One of two roof halves of a child's toolbox; 100,000 a year. The other half overlaps it, carries the handle and locks to it. Datum: x rearward, y outward from the seam, z from the floor; mm.

- Hinge pin 2.5 at y 48, z 59.7; free between knuckles from x −20.5 to 14.7. The knuckles have a radius of 3.3. The rear one ends at x 30; the front one starts at x −38, and its flat top at z 63 runs in to y 43.4.
- Shut on a rim at z 59.7: x −38 to 37, y to 46.4. A latch fills the front wall to y 20, z 88.9.
- Open 90°: posts 1.7 thick at x −8.1 and 10.5 have heads 8 wide with undersides at z 75.7, y 28 to 31.2.
- Pawls enter 2.2 toward −x from x −13 and 16, at y −13.6 to −10, z 94 to 97.4; 42 N each.
- A plunger presses at x 6.6, y −11.4, z 89.3.
- The folded handle rests at z 99.1.
- Over the tongues, the other half's underside is at z 97.5 as far as y −5.2, and at 104.1 beyond.
- Trim pegs, x/height above hinge. 2.4 mm: −24.8/7.2, −25.1/20.3, 26.4/17.9, −15.2, 1.3 and 17.8/28.6, 1.3 and 17.8/9.6. 1.6 mm: 1.3 ±3.1 and ±15.6/21 ±4.
- Open, 90 N anywhere on it.

Two loads shape this lid: the pawls' pull when shut, and a child's weight on its edge when open. It is injection moulded in ABS with 1.6 mm walls. End slides form the eyes and the hinge bore, and a side slide the 16 trim holes.

Two tongues, 3 mm thick, reach under the other half to y −17.2, and each has an eye for a pawl. The ledge between them takes the plunger. A beam along the seam and two roof ribs lead the pull from the tongues to the side wall.

For the open lid, pairs of ribs straddle the posts and run 20 mm below the hinge. Their draft thins them from 2.1 mm at the roof to 1.4 mm at the hinge and 1.1 mm at their ends. They swing up under the heads about 18 mm from the pin. At 90 N midway along an edge 62 mm away, each pair bears 90 x 62 / 18.4 / 2 = 150 N. Shared by both tongues' ends, 77 mm away, it is 190 N. At its heel, 15.3 mm from the head's push, each rib is 1.4 x 12.3 mm, and then bears 95 x 15.3 x 6 / (1.4 x 12.3²) = 41 MPa, about where ABS yields. Near a corner one pair may bear most of the load, up to 300 N, which makes 65 MPa. On the end of one tongue, which lies outside both pairs, it may be up to 380 N and 82 MPa. The ribs' heels yield before that, so this needs a test, at the corners and on each tongue alone too.

The part in build123d (millimetres):

```python
"""Far lid."""

from functools import cache
from math import radians, tan
from build123d import *

WALL = 1.6
DRAFT = 0.6  # degrees; upright walls lean by it
PLAY = 0.2  # between moulded pieces
OVER = 1  # how far a cut runs past the face that it opens
SIDES = (-1, 1)
LEAD_IN = 0.3
RIM_Z = 59.7
BOX_X, BOX_Y, BOX_R = (-38, 37), 46.4, 2.6
FENDER_Y = 52
NOTCH_Y = 20
HINGE_Y, KNUCKLE_R, KNUCKLE_PLAY = 48, 3.3, 0.3
HINGE_X, LID_KNUCKLE_X = (BOX_X[0], 30), (-20.2, 14.4)
SHOULDER_SWEEP = 6.1
PIN_D = 2.5
STAYS_X, STAY_T, STAY_PITCH, STAY_DRAFT = (-8.1, 10.5), 2.25, 5.2, 0.5
STAY_REACH, STAY_DROP, STAY_HEEL, STAY_HEEL_R, STAY_TOE = 16, 20, 3.7, 2.5, 10
HEAD_REACH = (16.8, STAY_DROP)
GUSSET_DROP = 10
LID_Z, LID_EDGE_R, LID_SIDE_LEAN, LID_REAR_LEAN, SEAM_GAP = 97, 5, 1.8, 2.3, 0.15
LID_CUTOUT_Z = 88.9  # over the latch
PLINTH_X, PLINTH_Y, PLINTH_R, PLINTH_LEAN = (-31.5, 31.5), 36.8, 6, 13
NEAR_PLINTH_Z = 105.7
FAR_PLINTH_Z = 99.1
FAR_PLINTH_R = 1
SHELF_Z = FAR_PLINTH_Z - WALL
TONGUES_X, TONGUE_T, TONGUE_Y, TONGUE_Z, TONGUE_KNEE_Y = (-14.5, 14.5), 3, -17.2, (87.6, 100.2), (-9.2, -6.1)
PAWL_Y = (-13.6, -10)
PAWL_Z = 97.4
PAWL_PLAY = 0.3
CATCH_PLAY = 0.6  # between the two lids' pieces
BOLT_Z = (94, 100)
KICK_Z = TONGUE_Z[0] + 1.7
HOSE_RUNS = (7.2, 12, 28.6)  # the three straight lengths
HOSE_X = (-25.1, 26.4)
FLANGE_X = -24.8
LADDER_AT = (1.3, 21)
LADDER_W = 9.8
STILE_W = 1.8
RUNG_PITCH = 6.25
RUNGS = 6
HOSE_PEGS_X = (-15.2, 1.3, 17.8)
HOSE_PEGS = [  # under the flange, both bends, the top run, and the two runs that lie together
    (FLANGE_X, HOSE_RUNS[0]), (HOSE_X[0], (HOSE_RUNS[1] + HOSE_RUNS[2]) / 2), (HOSE_X[1], (HOSE_RUNS[0] + HOSE_RUNS[2]) / 2),
    *((x, HOSE_RUNS[2]) for x in HOSE_PEGS_X), *((x, sum(HOSE_RUNS[:2]) / 2) for x in HOSE_PEGS_X[1:]),
]
LADDER_PEGS = [((n - (RUNGS - 1) / 2) * RUNG_PITCH, side * (LADDER_W - STILE_W) / 2) for n in (0, 2, 3, 5) for side in SIDES]
HOSE_PEG_D = 2.4
LADDER_PEG_D = 1.6
PEG_PLAY = 0.15
X, Y, Z = Vector(1, 0, 0), Vector(0, 1, 0), Vector(0, 0, 1)


def slope(degrees):
    return tan(radians(degrees))


def at_x(x):
    """Sketch plane with coordinates (y, z)."""
    return Plane.YZ.offset(x)


def at_y(y):
    """Sketch plane with coordinates (x, z)."""
    return Plane.XZ.offset(-y)


def at_z(z):
    return Plane.XY.offset(z)


def grown(span, by):
    return min(span) - by, max(span) + by


def both(half, middle=0):
    return middle - half, middle + half


def on(side, span):
    return tuple(sorted(side * v for v in span))


def outline(plane, *corners):
    """A polygon; a corner is (u, v), or (u, v, radius) if it is rounded."""
    with BuildSketch(plane) as sketch:
        with BuildLine():
            Polyline(*(corner[:2] for corner in corners), close=True)
        make_face()
        for u, v, *radius in corners:
            if radius and radius[0]:
                fillet(sketch.vertices().sort_by_distance((u, v, 0))[0], radius[0])
    return sketch.sketch.face()


def oblong(plane, u, v, r=0):
    return outline(plane, (u[0], v[0], r), (u[1], v[0], r), (u[1], v[1], r), (u[0], v[1], r))


def drafted(face, way, length, angle=DRAFT):
    """The face extruded along way, narrowing by the angle."""
    solid = Solid.extrude(face, way * length)
    walls = [f for f in solid.faces() if abs(f.normal_at().dot(way)) < 0.5]
    return solid.draft(walls, Plane(face.center(), z_dir=way), angle) if angle else solid


def block(x, y, z, way=Z, angle=DRAFT, r=0):
    """A pad, rib or pocket that fills the three spans at its root and narrows along way."""
    plane, span, u, v = (at_x, x, y, z) if way.X else (at_y, y, x, z) if way.Y else (at_z, z, x, y)
    return drafted(oblong(plane(min(span) if sum(way) > 0 else max(span)), u, v, r), way, max(span) - min(span), angle)


def post(root, way, d, length, angle=DRAFT):
    """A boss, pin or hole of diameter d at its root."""
    plane = Plane(root, z_dir=way)
    return Solid.make_cone(d / 2, d / 2 - length * slope(angle), length, plane) if angle else Solid.make_cylinder(d / 2, length, plane)


def octagon(plane, u, v, across):
    with BuildSketch(plane) as sketch:
        with Locations((u, v)):
            RegularPolygon(across / 2, 8, major_radius=False, rotation=22.5)
    return sketch.sketch.face()


def from_hinge(side, x, *corners):
    """An outline across the box; a corner is (inward, upward) from the hinge, with a radius if it is rounded."""
    return outline(at_x(x), *((side * (HINGE_Y - u), RIM_Z + h, *r) for u, h, *r in corners))


@cache
def lid_form(inset, edge_r, corner_r):
    """Both lids as one solid, or the room in them."""
    height = LID_Z - inset - RIM_Z
    (front, rear), y = grown(BOX_X, -inset), BOX_Y - inset
    with BuildPart() as form:
        top = RIM_Z + height
        profile = outline(at_y(-BOX_Y), (front, RIM_Z), (rear, RIM_Z), (rear - height * slope(LID_REAR_LEAN), top), (front + height * slope(DRAFT), top))
        extrude(profile, 2 * BOX_Y, Y)
        add(block(grown(BOX_X, 2 * OVER), both(y), (RIM_Z, LID_Z), angle=LID_SIDE_LEAN), mode=Mode.INTERSECT)
        fillet(form.faces().sort_by(Axis.Z)[-1].edges(), edge_r)
        fillet([e for e in form.edges() if e.bounding_box().size.Z > edge_r / 2 and e.bounding_box().min.Z > RIM_Z - PLAY and sharp(form.part, e)], corner_r)
    return form.part


def sharp(solid, edge):
    """Whether two faces meet at an angle along the edge."""
    a, b = (f.normal_at(edge @ 0.5) for f in solid.faces() if any(edge.is_same(e) for e in f.edges()))
    return a.get_angle(b) > 5


def plinth_form(top, inset, edge_r):
    """The roof plinth up to that height, or the room in it."""
    low = LID_Z - inset - PLAY
    inset -= (LID_Z - low) * slope(PLINTH_LEAN)
    with BuildPart() as form:
        add(block(grown(PLINTH_X, -inset), both(PLINTH_Y - inset), (low, top), angle=PLINTH_LEAN, r=PLINTH_R - inset))
        fillet(form.faces().sort_by(Axis.Z)[-1].edges(), edge_r)
    return form.part


def trim_place(side):
    """On a lid's side wall: x along it, y up from the hinge, z outward."""
    return Plane((0, side * BOX_Y, RIM_Z), x_dir=(-side, 0, 0), z_dir=(0, side, slope(LID_SIDE_LEAN))).location


def ladder_place(side):
    return trim_place(side) * Pos(-side * LADDER_AT[0], LADDER_AT[1])


def peg_holes(side):
    holes = [(trim_place(side) * Pos(-side * x, z), HOSE_PEG_D) for x, z in HOSE_PEGS] + [(ladder_place(side) * Pos(x, z), LADDER_PEG_D) for x, z in LADDER_PEGS]
    return [post(place.position + Y * side * OVER, -Y * side, d + PEG_PLAY, WALL + 2 * OVER, 0) for place, d in holes]


def lid_cutout(side):
    """Over the latch."""
    return block((BOX_X[0] - OVER, BOX_X[0] + WALL + OVER), on(side, (-OVER, NOTCH_Y)), (RIM_Z - OVER, LID_CUTOUT_Z), X, 0)


def knuckle_reliefs(side):
    """Room for the body's rear knuckle, and for the front one with its flat top."""
    rear = post((LID_KNUCKLE_X[1], side * HINGE_Y, RIM_Z), X, 2 * (KNUCKLE_R + KNUCKLE_PLAY), HINGE_X[1] + KNUCKLE_PLAY - LID_KNUCKLE_X[1], 0)
    front = block((BOX_X[0] - OVER, LID_KNUCKLE_X[0]), on(side, (HINGE_Y - SHOULDER_SWEEP, HINGE_Y)), (RIM_Z - OVER, RIM_Z + KNUCKLE_R + KNUCKLE_PLAY), -Y * side)
    return [front, rear]


def lid_bore(side):
    return post((BOX_X[0] - OVER, side * HINGE_Y, RIM_Z), X, PIN_D + PLAY, BOX_X[1] - BOX_X[0] + 2 * OVER, 0)


def seam_plane(side):
    return Plane((0, side * SEAM_GAP, FAR_PLINTH_Z), z_dir=(0, side, slope(DRAFT)))


def stay_ribs(side, underside):
    """They run from the plinth's underside down the wall, and on past the knuckle into the body."""
    top, crown, lean = LID_Z - WALL / 2 - RIM_Z, underside + PLAY - RIM_Z, slope(DRAFT)
    tip, root = STAY_REACH - (STAY_DROP - HEAD_REACH[0]) * lean, STAY_REACH + (crown + HEAD_REACH[0]) * lean
    wall, plinth = HINGE_Y - BOX_Y + WALL / 2, HINGE_Y - PLINTH_Y + WALL / 4
    edge = [(tip, -STAY_DROP, LEAD_IN), (STAY_TOE, -STAY_DROP, OVER), (STAY_HEEL, PLAY - KNUCKLE_R, STAY_HEEL_R), (OVER, PLAY - KNUCKLE_R), (OVER, 0), (wall, 0),
            (wall + top * slope(LID_SIDE_LEAN), top, LID_EDGE_R - WALL / 2), (plinth, top), (plinth + (crown - top) * slope(PLINTH_LEAN), crown), (root, crown)]
    with BuildPart() as ribs:
        add([block(both(STAY_T / 2, x + u), on(side, (0, FENDER_Y)), (RIM_Z - STAY_DROP - OVER, NEAR_PLINTH_Z), -Z, STAY_DRAFT) for x in STAYS_X for u in both(STAY_PITCH / 2)])
        extrude(from_hinge(side, 0, *edge), BOX_X[1], both=True, mode=Mode.INTERSECT)
        add(lid_bore(side), mode=Mode.SUBTRACT)
    return ribs.part


def lid_half(side):
    """What both lids share: shell, low plinth, knuckle, cut-out and peg holes."""
    with BuildPart() as lid:
        add(lid_form(0, LID_EDGE_R, BOX_R))
        add(plinth_form(FAR_PLINTH_Z, 0, FAR_PLINTH_R if side > 0 else PLAY))
        add(lid_form(WALL, LID_EDGE_R - WALL, OVER), mode=Mode.SUBTRACT)
        split(bisect_by=seam_plane(side))
        add(knuckle_reliefs(side), mode=Mode.SUBTRACT)
        with BuildPart() as octagonal:
            extrude(octagon(at_x(LID_KNUCKLE_X[0]), side * HINGE_Y, RIM_Z, 2 * KNUCKLE_R), LID_KNUCKLE_X[1] - LID_KNUCKLE_X[0], X)
            chamfer(octagonal.edges().filter_by(Axis.X, reverse=True).filter_by(lambda e: abs(e.center().Y) > HINGE_Y + OVER), LEAD_IN)
        add(block(LID_KNUCKLE_X, on(side, (BOX_Y - OVER, HINGE_Y)), (RIM_Z, RIM_Z + KNUCKLE_R), angle=0))
        add([lid_bore(side), lid_cutout(side), *peg_holes(side)], mode=Mode.SUBTRACT)
    return lid.part


def tongue_eye(x):
    """For a pawl."""
    return block(both(TONGUE_T, x), grown(PAWL_Y, PAWL_PLAY + PLAY), (BOLT_Z[0] - CATCH_PLAY, PAWL_Z + PAWL_PLAY), X, 0, LEAD_IN)


@cache
def make_far_lid():
    (low, top), neck, beam = TONGUE_Z, SHELF_Z - PAWL_PLAY, (SEAM_GAP + PLAY / 4, SEAM_GAP + WALL + PLAY)
    with BuildPart() as lid:
        add(lid_half(1))
        add(plinth_form(SHELF_Z, WALL, PLAY), mode=Mode.SUBTRACT)
        add(stay_ribs(1, SHELF_Z))

        # A beam along the seam and two roof ribs carry the handle's pull to the outer stays
        add(block(grown(TONGUES_X, TONGUE_T / 2 + PLAY), beam, (low, SHELF_Z + PLAY), -Z))
        with BuildPart():
            add([block(both(WALL / 2, x), (0, BOX_Y), (low - GUSSET_DROP, SHELF_Z + PLAY), -Z) for x in grown(STAYS_X, STAY_PITCH / 2)])
            end, edge = HINGE_Y - STAY_REACH + OVER / 2, KICK_Z + OVER
            side_view = outline(at_x(0), (OVER, KICK_Z), (end - GUSSET_DROP, edge, GUSSET_DROP), (end, edge - GUSSET_DROP), (end, SHELF_Z + PLAY), (OVER, SHELF_Z + PLAY))
            extrude(side_view, BOX_X[1], both=True, mode=Mode.INTERSECT)

        # Two tongues with the ledge between them reach under the near lid
        with BuildPart() as tongues:
            extrude(outline(at_x(0), (OVER, low), (OVER, neck), (TONGUE_KNEE_Y[1], neck, OVER), (TONGUE_KNEE_Y[0], top, OVER), (TONGUE_Y - OVER, top), (TONGUE_Y - OVER, low)), BOX_X[1], both=True)
            add(block(grown(TONGUES_X, TONGUE_T / 2 + PLAY / 2), (TONGUE_Y, WALL + TONGUE_T), (low, top), r=OVER), mode=Mode.INTERSECT)
        between = block(grown(TONGUES_X, -TONGUE_T / 2), (TONGUE_Y - OVER, beam[0] + PLAY), (KICK_Z, top), -Z)
        add([between, *map(tongue_eye, TONGUES_X)], mode=Mode.SUBTRACT)
    return lid.part


result = make_far_lid()
```
